One cap closes the left end of a slotted 25 mm air cylinder at 8 bar, carries the drive on a foot and holds a shock absorber that pushes outward with about 1,250 N on average (20 J over 16 mm). Measured from the bore axis (y, to the back) and the drive's base (z, bore at 24), it meets M5 x 30 screws at (12.6, 36), (12.6, 12) and (-12.6, 12), a 4 mm dowel at (18, 39.5), the absorber's M16 x 1 body at (-24, 55.5), foot screws M5 at (22.7, 49.5) and (±20.2, 7.8), and an air passage at (0, 6.9) that must join the G1/8 port in the outer face at (0, 28); a second G1/8 port faces front. The cap is 24.5 mm thick, stays below the load plate at z = 67.5, and leaves room for the slot bands' ends, which run 6.5 mm into it with their clamp, toward the front 28° above level; 1,000 a year.

Threads and drillings enter from four sides and must hold air, so I mill the cap from 6061-T6 and anodise it.

A spigot of 24.94 mm, 8 mm long, centres it in the bore and carries an O-ring. The dowel only has to clock it, so its seat is a slot pointing at the bore. The absorber's thread runs through the full 24.5 mm, in a boss of 10.5 mm radius that leaves 2.5 mm of wall and tops out at z = 66, under the load plate.

The face port's 8.8 mm drilling goes straight through the spigot for flow. A 4.8 mm riser from below links it to the passage and is shut by a pressed 5 mm ball. The side port joins by a 4.5 mm cross drilling.

A pocket 7 mm deep takes the bands' ends and their clamp, with an M4 thread from the front to lock it. Pockets in both faces save weight, with 2.5 mm corners for the cutter.

The model, in build123d:

```python
"""End cap left."""

from math import atan2, cos, degrees, radians, sin, tan
from build123d import *

BORE, BORE_Z = 25, 24
SLOT_ANGLE = 28  # above level, toward the front
M4 = (4, 0.7, 3.3)
M5 = (5, 0.8, 4.2)
M16X1 = (16, 1, 15)  # the shock absorbers' thread
G1_8 = (9.728, 0.907, 8.8)  # ISO 228-1
CAP_T, CAP_H, CAP_BACK, CAP_FRONT, CAP_R = 24.5, 66, 28.5, -30.5, 1.5
ABSORBER_AT, CAP_BOSS_R, CAP_BOSS_BLEND = (-24, 55.5), 10.5, 5
CAP_SCREWS = [(12.6, 36), (12.6, 12), (-12.6, 12)]
CAP_SCREW_HOLE = 5.5
CAP_SCREW_BORE = 10
CAP_SCREW_SINK = 5.5
FOOT_THREADS, FOOT_THREAD_DEEP = [(22.7, 49.5), (20.2, 7.8), (-20.2, 7.8)], 9
FOOT_PINS, FOOT_PIN_D, FOOT_PIN_DEEP = [(25.7, 43.7), (25.7, 13), (14, 4.5), (-14, 4.5)], 3, 5
DIMPLE_AT, DIMPLE_D, DIMPLE_DEEP, DIMPLE_HOLE_DEEP = (0, 11.8), 8, 2.5, 5
FACE_BOSS_AT, FACE_BOSS_R, FACE_BOSS_HOLE, FACE_BOSS_DEEP = (0, 48), 4.3, 4.2, 8
RECESS_BOX, RECESS_DEEP = (-25.7, 15, 15, 60.5), 4  # y0, y1, z0, z1
WELL_BOX, WELL_DEEP = (-11, 15, 42.5, 60.5), 10
LAND_AT, LAND_R, SCREW_LAND_R = (1.5, 20), 21.8, 8
POCKET_R = 2.5  # pocket corners
INNER_POCKETS, INNER_POCKET_DEEP = [(-11, 26.5, 51.5, 63.5), (-28.8, -23.4, 32, 43), (-28.8, -23.4, 3, 14)], 3
FOOT_BOSS_R = 4.3  # round the upper foot's thread, in the inner pocket
CAP_DOWEL_AT = (18, 39.5)  # clocks the cap about its spigot
SPIGOT_D, SPIGOT_L, SPIGOT_LEAD = BORE - 0.06, 8, 0.8
GROOVE_D, GROOVE_W, GROOVE_AT = 22, 2.7, 2.3  # static groove for an O-ring 21 x 2
FACE_PORT = (0, 28)
SIDE_PORTS = {-1: [25.3], 1: [35.1, 17.4]}  # heights in the left and the right cap
PORT_X = CAP_T - 10.5  # from the inner face
PORT_SPOT_D, PORT_SPOT_DEEP, PORT_THREAD_DEEP, PORT_DRILL_DEEP = 16, 3.6, 7.4, 9  # thread and drilling
CROSS_D, CROSS_Z = 4.5, {-1: [26], 1: [33, 18.2]}  # from the side ports to the middle
RETURN_AT = (0, 6.9)
RETURN_SEAL_D, RETURN_SEAL_DEEP = 8.2, 1.15  # for an O-ring 5 x 1.5
RISER_D = 4.8
BALL_D = 5
BALL_SEAT_D = 4.97
CLAMP_DEEP, CLAMP_SCREW_X, CLAMP_SCREW_Z = 7, 3.2, 20
CLAMP_N = (20.3, 23.3)
CLAMP_TOP = 10.2
CLAMP_Y = (-24.1, -20.1)
CLAMP_FOOT = 17.9
JOINT_DOWEL = (4, 10)
DOWEL_PLAY = 0.03
DOWEL_SLOT = 5
DOWN = (Align.CENTER, Align.CENTER, Align.MAX)
SLOT_COS, SLOT_SIN = cos(radians(SLOT_ANGLE)), sin(radians(SLOT_ANGLE))


def slot(t, n):
    """y and z of a point of the slot's frame."""
    return t * SLOT_SIN - n * SLOT_COS, BORE_Z + t * SLOT_COS + n * SLOT_SIN


def slope_at_y(n, y):
    return slot((y + n * SLOT_COS) / SLOT_SIN, n)


def outline(points):
    """A face through (u, v) corners; a third number rounds that corner."""
    with BuildSketch() as sketch:
        with BuildLine():
            Polyline(*[p[:2] for p in points], close=True)
        make_face()
        for u, v, *radius in points:
            if radius:
                fillet(sketch.vertices().sort_by_distance((u, v, 0))[0], radius[0])
    face = sketch.face()
    return face if face.normal_at().Z > 0 else -face


def box(u0, u1, v0, v1, *radius):
    return outline([(u0, v0, *radius), (u1, v0, *radius), (u1, v1, *radius), (u0, v1, *radius)])


def eased(face, radius):
    """A pocket's outline as far as a cutter of that radius reaches."""
    return offset(offset(face, -radius, mode=Mode.PRIVATE), radius, mode=Mode.PRIVATE)


def drilled(d, deep, point=140):
    """A drill's cut from z = 0 downward, with its point."""
    tip = d / 2 / tan(radians(point / 2))
    return Solid.revolve(Plane.XZ * outline([(0, 0), (d / 2, 0), (d / 2, -deep), (0, -deep - tip)]), 360, Axis.Z)


def drill_depth(thread, deep):
    return deep + 3 * thread[1]


def tapped(thread, deep, drill_deep=None, point=140):
    """A blind tapped hole from z = 0 downward."""
    return drilled(thread[2], drill_deep or drill_depth(thread, deep), point) + Solid.make_cylinder(thread[0] / 2, deep, Plane.XY.offset(-deep))


def facing(point, way):
    """The place whose z axis points that way."""
    return Location(Plane(origin=point, x_dir=(0, 1, 0) if way[0] else (1, 0, 0), z_dir=way))


def cap_outline():
    with BuildSketch() as face:
        add(outline([(CAP_BACK, 0, CAP_R), (CAP_BACK, CAP_H, CAP_R), (ABSORBER_AT[0], CAP_H), (CAP_FRONT, ABSORBER_AT[1]), (CAP_FRONT, 0, CAP_R)]))
        with Locations(ABSORBER_AT):
            Circle(CAP_BOSS_R)
        fillet(face.vertices().sort_by_distance((CAP_FRONT, ABSORBER_AT[1] - CAP_BOSS_R, 0))[0], CAP_BOSS_BLEND)
    return face.face()


def cap_recess(limits):
    """The pocket in a cap's outer face, round the lands of the bore, the upper screw and the absorber."""
    with BuildSketch() as recess:
        add(box(*limits))
        for at, radius in ((LAND_AT, LAND_R), (CAP_SCREWS[0], SCREW_LAND_R), (FACE_BOSS_AT, FACE_BOSS_R), (ABSORBER_AT, CAP_BOSS_R + 1)):
            with Locations(at):
                Circle(radius, mode=Mode.SUBTRACT)
        add(box(FACE_BOSS_AT[0] - 3, FACE_BOSS_AT[0] + 3, LAND_AT[1], FACE_BOSS_AT[1]), mode=Mode.SUBTRACT)
    return eased(recess.faces().sort_by(SortBy.AREA)[-1], POCKET_R).face()


def inner_pocket(limits):
    """A pocket in a cap's inner face."""
    with BuildSketch() as pocket:
        add(box(*limits))
        with Locations(FOOT_THREADS[0]):
            Circle(FOOT_BOSS_R, mode=Mode.SUBTRACT)
    return eased(pocket.face(), POCKET_R).face()


def dowel_slot(at, angle=0):
    """The seat of a dowel that only clocks a piece: close across, free along."""
    with BuildSketch() as seat:
        with Locations(at):
            SlotOverall(DOWEL_SLOT, JOINT_DOWEL[0] + DOWEL_PLAY, rotation=angle)
    return seat.face()


def cap_dowel_slot():
    return dowel_slot(CAP_DOWEL_AT, degrees(atan2(CAP_DOWEL_AT[1] - BORE_Z, CAP_DOWEL_AT[0])))


def clamp_pocket():
    """Takes the ends of both bands and their clamp; its inner wall carries on the spigot."""
    outer, inner, top = CLAMP_N[1] + 0.3, CLAMP_Y[1], CLAMP_TOP + POCKET_R
    leg, foot = inner - 2 * POCKET_R - 0.4, CLAMP_FOOT - POCKET_R
    with BuildSketch() as pocket:
        add(outline([slot(top, outer), slope_at_y(outer, leg), (leg, foot), (inner, foot),
                     (inner, CLAMP_SCREW_Z + 1), slot(-7.5, 9), slot(7.5, 9), slot(top, 16)]))
        with Locations((0, BORE_Z)):
            Circle(SPIGOT_D / 2, mode=Mode.SUBTRACT)
    return eased(pocket.face(), POCKET_R).face()


def riser_top(side):
    return CROSS_Z[side][-1] + 1


side = -1

out, inward, front = (side, 0, 0), (-side, 0, 0), (0, -1, 0)
face, x = side * CAP_T, side * PORT_X
with BuildPart() as body:
    extrude(Plane.YZ * cap_outline(), CAP_T, dir=out)
    extrude(Plane.YZ * clamp_pocket(), CLAMP_DEEP, dir=out, mode=Mode.SUBTRACT)
    for limits in INNER_POCKETS:
        extrude(Plane.YZ * inner_pocket(limits), INNER_POCKET_DEEP, dir=out, mode=Mode.SUBTRACT)
    extrude(Plane.YZ * cap_dowel_slot(), JOINT_DOWEL[1] / 2 + 0.5, dir=out, mode=Mode.SUBTRACT)
    for limits, deep in ((RECESS_BOX, RECESS_DEEP), (WELL_BOX, WELL_DEEP)):
        extrude(Plane.YZ.offset(face) * cap_recess(limits), deep, dir=inward, mode=Mode.SUBTRACT)
    # Spigot with its O-ring groove
    r, root = SPIGOT_D / 2, GROOVE_D / 2
    profile = outline([(0, 0), (r, 0), (r, GROOVE_AT), (root, GROOVE_AT), (root, GROOVE_AT + GROOVE_W), (r, GROOVE_AT + GROOVE_W),
                       (r, SPIGOT_L - SPIGOT_LEAD), (r - SPIGOT_LEAD, SPIGOT_L), (0, SPIGOT_L)])
    revolve(facing((0, 0, BORE_Z), inward) * (Plane.XZ * profile), Axis((0, 0, BORE_Z), inward))
    # Holes in the outer face
    with Locations(*[facing((face, *at), out) for at in CAP_SCREWS]):
        Cylinder(CAP_SCREW_HOLE / 2, CAP_T, align=DOWN, mode=Mode.SUBTRACT)
        Cylinder(CAP_SCREW_BORE / 2, CAP_SCREW_SINK, align=DOWN, mode=Mode.SUBTRACT)
    with Locations(facing((face, *ABSORBER_AT), out)):
        Cylinder(M16X1[0] / 2, CAP_T, align=DOWN, mode=Mode.SUBTRACT)
    with Locations(facing((face, *FACE_PORT), out)):
        add(tapped(G1_8, PORT_THREAD_DEEP, CAP_T + SPIGOT_L), mode=Mode.SUBTRACT)
    with Locations(*[facing((face, *at), out) for at in FOOT_THREADS]):
        add(tapped(M5, FOOT_THREAD_DEEP), mode=Mode.SUBTRACT)
    with Locations(*[facing((face, *at), out) for at in FOOT_PINS]):
        add(drilled(FOOT_PIN_D, FOOT_PIN_DEEP), mode=Mode.SUBTRACT)
    with Locations(facing((face, *FACE_BOSS_AT), out)):
        add(drilled(FACE_BOSS_HOLE, FACE_BOSS_DEEP), mode=Mode.SUBTRACT)
    with Locations(facing((face, *DIMPLE_AT), out)):
        Cylinder(DIMPLE_D / 2, DIMPLE_DEEP, align=DOWN, mode=Mode.SUBTRACT)
        add(drilled(FACE_BOSS_HOLE, DIMPLE_HOLE_DEEP), mode=Mode.SUBTRACT)
    # Side ports, their drillings, and the clamp's screw
    for port, cross in zip(SIDE_PORTS[side], CROSS_Z[side]):
        with Locations(facing((x, CAP_FRONT, port), front)):
            Cylinder(PORT_SPOT_D / 2, PORT_SPOT_DEEP, align=DOWN, mode=Mode.SUBTRACT)
            add(tapped(G1_8, PORT_SPOT_DEEP + PORT_THREAD_DEEP, PORT_SPOT_DEEP + PORT_DRILL_DEEP, 179), mode=Mode.SUBTRACT)
        with Locations(facing((x, CAP_FRONT, cross), front)):
            add(drilled(CROSS_D, -CAP_FRONT), mode=Mode.SUBTRACT)
    with Locations(facing((side * CLAMP_SCREW_X, CAP_FRONT, CLAMP_SCREW_Z), front)):
        Cylinder(M4[0] / 2, CLAMP_Y[0] - CAP_FRONT, align=DOWN, mode=Mode.SUBTRACT)
    # Return passage
    with Locations(facing((0, *RETURN_AT), inward)):
        Cylinder(RETURN_SEAL_D / 2, RETURN_SEAL_DEEP, align=DOWN, mode=Mode.SUBTRACT)
        add(drilled(CROSS_D, PORT_X), mode=Mode.SUBTRACT)
    with Locations(facing((x, RETURN_AT[0], 0), (0, 0, -1))):
        add(drilled(RISER_D, riser_top(side), 118), mode=Mode.SUBTRACT)
        Cylinder(BALL_SEAT_D / 2, BALL_D - 1, align=DOWN, mode=Mode.SUBTRACT)

result = body.part
```
